A drone's battery sits in a sheet-metal tray that is pushed in by hand from the tail. This part steers the tray's left side between the open mouth and a bulkhead.

Datum: centre plane, top of the lower deck, rear face of the bulkhead. Distances run left, aft and up.

- The bulkhead's sill is 4 mm high; the tray must cross it with its underside at 4.5 mm.
- The tray's left side runs 48.1 mm from the centre plane and is 52 mm high.
- The mouth is 84.6 mm aft. The tray may arrive 5 mm too far left or 3 mm low.
- Two M3 screws enter nuts in the deck, 43.4 mm left, 9.6 and 61.6 mm aft. Their heads must not touch the tray.
- Loose arm wires hang outboard and must stay off the tray.
- The upper deck is 70 mm up. The lower deck ends 77.6 mm aft, short of the mouth.
- Battery and tray weigh 2.4 kg.
- 150 a year.

The guide has to lift, centre and shield, so I make it one L-shaped piece: a bed under the tray and a wall beside it. Printed PA12 gives both lead-ins without a tool, and the tray slides on it dry.

The bed is 4.5 mm thick, which carries the tray 0.5 mm above the sill. Over the last 16 mm towards the mouth it drops by 3.7 mm, enough to pick up a tray that comes in 3 mm low. Its last 6 mm stand out past the deck's edge and thin from 2.2 to 0.8 mm. With the whole 24 N on the tip, a strip 10 mm wide sees about 20 MPa even without the wall's help, and PA12 bears over 40.

The wall is 1.5 mm thick, 1.4 mm in its flare, and stands 0.3 mm off the tray's side. Near the mouth it flares outward by 6.5 mm, so a tray 5 mm off line still enters. It rises 64 mm above the deck, higher than the tray's side, and so keeps the wires out along the whole length.

The countersinks are 0.2 mm deeper than flush, so the tray cannot catch a screw head.

The model, in build123d:

```python
"""Left guide."""

from functools import cache
from build123d import *

SIDES = (1, -1)  # left, right
WALL = 1.5
TAIL_SEAM = 143  # where the battery's drawer parts from the shell
FLOOR = 315
BULKHEAD_Y = (-103, 56)
BULKHEAD_T = 4.76
RAIL_X = 43.4
RAIL_W = 10
RAIL_BED = 4.5
RAIL_SINK = 0.2
GUIDE_Y, GUIDE_FLARE, GUIDE_RAMP, GUIDE_TOP = (BULKHEAD_Y[1] + BULKHEAD_T / 2 + 0.3, 126, TAIL_SEAM - 1), 6.5, 3.7, 379
MOUTH_SCREWS = [(s * RAIL_X, y) for s in SIDES for y in (68, 120)]
TRAY_Z = FLOOR + RAIL_BED


def outline(points, inset=0.0, radius=0.0):
    with BuildSketch() as sketch:
        area = sum(a[0] * b[1] - b[0] * a[1] for a, b in zip(points, [*points[1:], points[0]]))
        Polygon(*(points if area > 0 else points[::-1]), align=None)
        if inset:
            offset(amount=-inset, kind=Kind.INTERSECTION)
        if radius:
            fillet(sketch.vertices(), radius)
    return sketch.sketch


def prism(points, bottom, top, inset=0.0, radius=0.0):
    with BuildPart() as part:
        extrude(outline(points, inset, radius).moved(Pos(0, 0, bottom)), top - bottom, dir=(0, 0, 1))
    return part.part


@cache
def make_left_guide():
    """Leads the tray from the bay's mouth over the bulkhead's sill; its wall keeps the rear arm's wires off the tray.

    Drawn in the aircraft's frame: x runs left from the centre plane, y aft and z up.
    The lower deck's top is at z = 315, the bulkhead's rear face at y = 58.38.
    """
    (front, knee, mouth), inner, side = GUIDE_Y, RAIL_X - RAIL_W / 2, RAIL_X + RAIL_W / 2
    wall = [(side, front), (side, knee), (side + GUIDE_FLARE, mouth)]
    behind = [(x + WALL, y) for x, y in reversed(wall)]
    with BuildPart() as part:
        extrude(Plane.YZ.offset(inner) * outline([(front, FLOOR), (mouth, FLOOR), (mouth, TRAY_Z - GUIDE_RAMP), (knee, TRAY_Z), (front, TRAY_Z)]), 2 * RAIL_W, dir=(1, 0, 0))
        add(prism([(inner, front), (inner, mouth), *behind], FLOOR, TRAY_Z), mode=Mode.INTERSECT)
        add(prism(wall + behind, FLOOR, GUIDE_TOP))
        with Locations(*[(x, y, TRAY_Z) for x, y in MOUTH_SCREWS[:2]]):
            CounterSinkHole(1.7, 3.36 + RAIL_SINK, RAIL_BED, counter_sink_angle=90)
    return part.part


result = make_left_guide()
```
